This is the rear upper shell of a 1.3 kg toy robot, lowered over the gearbox that lifts its head. From a datum on the floor midway between the axles (x forward, z up, mm), it meets the tub at z = 62, 126 wide, and the front shell at x = 0; 2.6 mm screws rise from tub towers topped at (-7.4, ±34, 98) and (-117, ±32, 74), and at z = 97 it carries a cover with 5.2 mm bosses at (-131, 0) and (-116, 0) and two wheel guards, screwed at x = -119 and -84, y = ±50.5, with 2.9 mm locating holes at x = -110 and -93, y = ±46. From z = 91 up the gearbox fills x = -101.3 to -43.7, y = ±15, with shaft ends to y = ±20.8 at x = -81 and lugs to y = ±18.1 at x = -94 to -90, and a knocked rear wheel pushes 220 N up on the rim at x = -93.6 through a tongue 14 wide.

The shell has to close the hull, pass a gearbox and hold three neighbours, so I make it one ABS injection moulding with 1.5 mm walls that draws upward with 1° of draft.

The deck opening is 62 × 31.2 mm for the gearbox. A cross slot of 17 × 43 mm lets the shaft ends and lugs through as the shell comes down.

The front tower tops stand at z = 98, above the deck. Two shoulders rise to z = 122 there and give their bosses room for 20 mm pilot holes.

Each guard screw bites into a 6 mm post that a knee ties to the side wall. Pegs of 2.8 mm locate the guards, and rings 1.2 mm high locate the cover's bosses.

The wheel's knock bears on the bare rim: 220 N over 14 × 1.5 mm is about 10 MPa, which ABS takes.

CAD program (FreeCAD, mm):

```python
"""Centre housing."""

import math
import FreeCAD as App
import Part
from FreeCAD import Vector

PLAN = App.Placement()
SIDE = App.Placement(Vector(), App.Rotation(Vector(1, 0, 0), 90))  # SIDE looks from the right: its heights are -y
FRONT = App.Placement(Vector(), App.Rotation(Vector(1, 1, 1), 120))
WALL = 1.5
DRAFT = 1
PIN_DRAFT = 0.6  # on bosses, ribs and wells
RIB = 1.2
PILOT_D = 2.08
CLEAR_D = 2.9
BOSS_D = 5.2
SOCKET = 1.2  # depth to which a boss is piloted in its tower or collar
SEAM_Z = 62
CREASE_Z = 94
HULL_Y = 63
TAIL_X = -144
TAIL = [(TAIL_X, 30, 6), (-127, 65), (130, 65)]  # half of the plan
DECK_Z = 116
HOUSING_Z, SHOULDER_Z, SHOULDER_Y, CHEEK_Z = 97, 122, 28, 113
HOUSING_SCREWS = [(x, s * y, z) for x, y, z in ((-7.4, 34, 98), (-117, 32, 74)) for s in (-1, 1)]
DOME_SCREWS = [(-131, 0), (-116, 0)]
FENDER_SCREWS = [(-119, 50.5), (-84, 50.5)]
FENDER_PILOT_Z = 87.5
FENDER_FOOT, FENDER_FOOT_T, FENDER_PEGS = (-127, -76, 40), 2.2, [(-110, 46), (-93, 46)]  # from, to, inner edge
CRANK_AXIS = (-81, 104)
NECK_Y = 15
NECK_HUMP_R = 20.3
SHAFT_D = 5
SHAFT_END = 20.8


def tan(degrees):
    return math.tan(math.radians(degrees))


def both(half):
    """An outline from its half, mirrored about its first axis."""
    return [*half, *[(p[0], -p[1], *p[2:]) for p in half[::-1] if p[1]]]


def across(half):
    """An outline from its half, mirrored about its second axis."""
    return [*half, *[(-p[0], *p[1:]) for p in half[::-1] if p[0]]]


def span(u0, u1, v0, v1, r=0):
    return [(u0, v0, r), (u1, v0, r), (u1, v1, r), (u0, v1, r)]


def inset(corners, by):
    """The outline with its edges moved inward."""
    p = [Vector(c[0], c[1], 0) for c in corners]
    sides = list(zip(p, p[1:] + p[:1]))
    way = math.copysign(1, sum(a.cross(b).z for a, b in sides))
    normals = [Vector(0, 0, way).cross(b - a).normalize() for a, b in sides]
    moved = []
    for k, c in enumerate(corners):
        m, n = normals[k - 1], normals[k]
        turn = m.cross(n).z
        q = p[k] + (m + n) * (by / (1 + m.dot(n)))
        r = max(c[2] - math.copysign(1, turn * way) * by, 0.2) if len(c) > 2 and c[2] else 0
        moved.append((q.x, q.y, r))
    return moved


def outline(corners, plane=PLAN, height=0):
    """The closed wire through the corners, with an arc at each that has a radius."""
    p = [Vector(c[0], c[1], height) for c in corners]
    runs = []
    for k, c in enumerate(corners):
        r = c[2] if len(c) > 2 else 0
        run = [p[k]]
        if r:
            a = (p[k - 1] - p[k]).normalize()
            b = (p[(k + 1) % len(p)] - p[k]).normalize()
            half = a.getAngle(b) / 2
            middle = (a + b).normalize()
            run = [
                p[k] + a * (r / math.tan(half)),
                p[k] + middle * (r / math.sin(half) - r),
                p[k] + b * (r / math.tan(half)),
            ]
        runs.append([plane.multVec(q) for q in run])
    edges = []
    for run, after in zip(runs, runs[1:] + runs[:1]):
        if len(run) > 1:
            edges.append(Part.Arc(*run).toShape())
        edges.append(Part.LineSegment(run[-1], after[0]).toShape())
    return Part.Wire(edges)


def prism(corners, start, end, draft=0, plane=PLAN, wall=0):
    """A sketch extruded from one height to another, narrowing by its draft."""
    first = inset(corners, wall) if wall else corners
    if not draft:
        return Part.Face(outline(first, plane, start)).extrude(plane.Rotation.multVec(Vector(0, 0, end - start)))
    last = inset(first, tan(draft) * abs(end - start))
    return Part.makeLoft([outline(first, plane, start), outline(last, plane, end)], True, True)


def peg(at, d, start, end, draft=0):
    """A round boss or hole of diameter d at its start, narrowing by its draft."""
    base = Vector(at[0], at[1], start)
    way = Vector(0, 0, math.copysign(1, end - start))
    long = abs(end - start)
    if draft:
        return Part.makeCone(d / 2, d / 2 - tan(draft) * long, long, base, way)
    return Part.makeCylinder(d / 2, long, base, way)


def profile(corners, wall=0, half=200, plane=SIDE):
    """An outline extruded right through the robot."""
    return prism(corners, -half, half, plane=plane, wall=wall)


def pair(shape):
    return [shape, shape.mirror(Vector(0, 0, 0), Vector(0, 1, 0))]


def boss(at, tip, root, d=BOSS_D):
    """A screw boss from its free end to beyond the wall that it stands on."""
    return peg(at, d, tip, root, -PIN_DRAFT)


def pilot(at, mouth, end):
    """The cored hole in which a screw forms its thread."""
    return peg(at, PILOT_D, mouth, end, PIN_DRAFT)


def collar(at, level):
    """A ring on a deck that pilots a boss which stands there."""
    ring = peg(at, BOSS_D + 0.6 + 2 * RIB, level - 0.5, level + SOCKET, 3)
    return ring.cut(peg(at, BOSS_D + 0.2, level, level + 2 * SOCKET, -8)).cut(peg(at, CLEAR_D, level - 1, level))


def upper_section(wall):
    """The hull's width above the seam: nearly upright to the crease, then leaning in."""
    return profile(across([(HULL_Y + 8 * tan(DRAFT), SEAM_Z - 8), (HULL_Y - (CREASE_Z - SEAM_Z) * tan(DRAFT), CREASE_Z), (55, 130)]), wall, plane=FRONT)


def hull_half(way):
    """All above the seam that lies ahead of the joint between upper hull and housing (1), or behind it (-1)."""
    return profile([(way * 0.05, SEAM_Z), (way * 200, SEAM_Z), (way * 200, 150), (way * (0.05 + (150 - SEAM_Z) * tan(PIN_DRAFT)), 150)])


def housing_form(wall=0):
    low, high = SEAM_Z - bool(wall), 90
    body = prism(both(TAIL), low, HOUSING_Z - wall, DRAFT, wall=wall)
    shoulder = profile([(-50, high), (9, high), (9, SHOULDER_Z), (-31, SHOULDER_Z, 2.5)], wall).common(
        profile([(SHOULDER_Y - 0.6, high), (70, high), (70, 125), (SHOULDER_Y, 125)], wall, plane=FRONT))
    bridge = prism(span(-11, 9, -40, 40), high, DECK_Z - wall, 2, wall=wall)
    cheek = profile([(-99, high), (-52, high), (-54, CHEEK_Z, 9), (-91, CHEEK_Z, 2.5)], wall).common(
        prism(span(-110, -45, 25, 39), high, 115, 3, wall=wall))
    form = body.fuse([*pair(shoulder), bridge, *pair(cheek)]).removeSplitter()
    return form.common(upper_section(wall))


posts = [(x, s * y) for x, y in FENDER_SCREWS for s in (-1, 1)]
knee = profile(across([(HULL_Y, HOUSING_Z), (HULL_Y, HOUSING_Z - 19), (FENDER_FOOT[2], HOUSING_Z - 7), (FENDER_FOOT[2] - 6, HOUSING_Z - 0.5)]), plane=FRONT)
knees = []  # under the fenders
for x, _ in FENDER_SCREWS:
    rib = prism(span(x - RIB / 2, x + RIB / 2, FENDER_FOOT[2] - 1, HULL_Y), HOUSING_Z, SEAM_Z, PIN_DRAFT)
    knees += pair(rib.common(knee))

cavity = housing_form(WALL).cut([
    *[boss(p, p[2], 125) for p in HOUSING_SCREWS],
    *[boss(p, FENDER_PILOT_Z, 125, d=6) for p in posts],
    *knees,
])
housing = housing_form().common(hull_half(-1)).cut(cavity)
housing = housing.fuse([
    *[collar(p, HOUSING_Z) for p in DOME_SCREWS],
    *[peg((x, s * y), CLEAR_D - 0.1, HOUSING_Z, HOUSING_Z + FENDER_FOOT_T - 0.4, 5) for x, y in FENDER_PEGS for s in (-1, 1)],
]).removeSplitter()
housing = housing.cut([pilot(p, p[2], p[2] + 20) for p in HOUSING_SCREWS])
housing = housing.cut([pilot(p, HOUSING_Z, FENDER_PILOT_Z) for p in posts])

# the neck gearbox and the harness come through the deck
neck_x = CRANK_AXIS[0] - NECK_HUMP_R - 0.7
shaft_x = CRANK_AXIS[0] + SHAFT_D / 2 + 0.8
openings = [
    span(neck_x, neck_x + 62, -NECK_Y - 0.6, NECK_Y + 0.6, 1),
    span(shaft_x - 17, shaft_x, -SHAFT_END - 0.7, SHAFT_END + 0.7, 1),
    *[span(-124 - 11, -124 + 11, y - 5, y + 5, 3) for y in (-11, 11)],  # under the dome
]
for opening in openings:
    housing = housing.cut(prism(opening, HOUSING_Z - WALL, HOUSING_Z))
housing = housing.cut([peg(p, CLEAR_D, HOUSING_Z - WALL, HOUSING_Z) for p in DOME_SCREWS])

# vents
housing = housing.cut([Part.makeBox(3.2, 8, WALL, Vector(-86 - 1.6, y - 4, CHEEK_Z - WALL)) for y in (-32, 32)])

result = housing.removeSplitter()
Part.show(result)
```
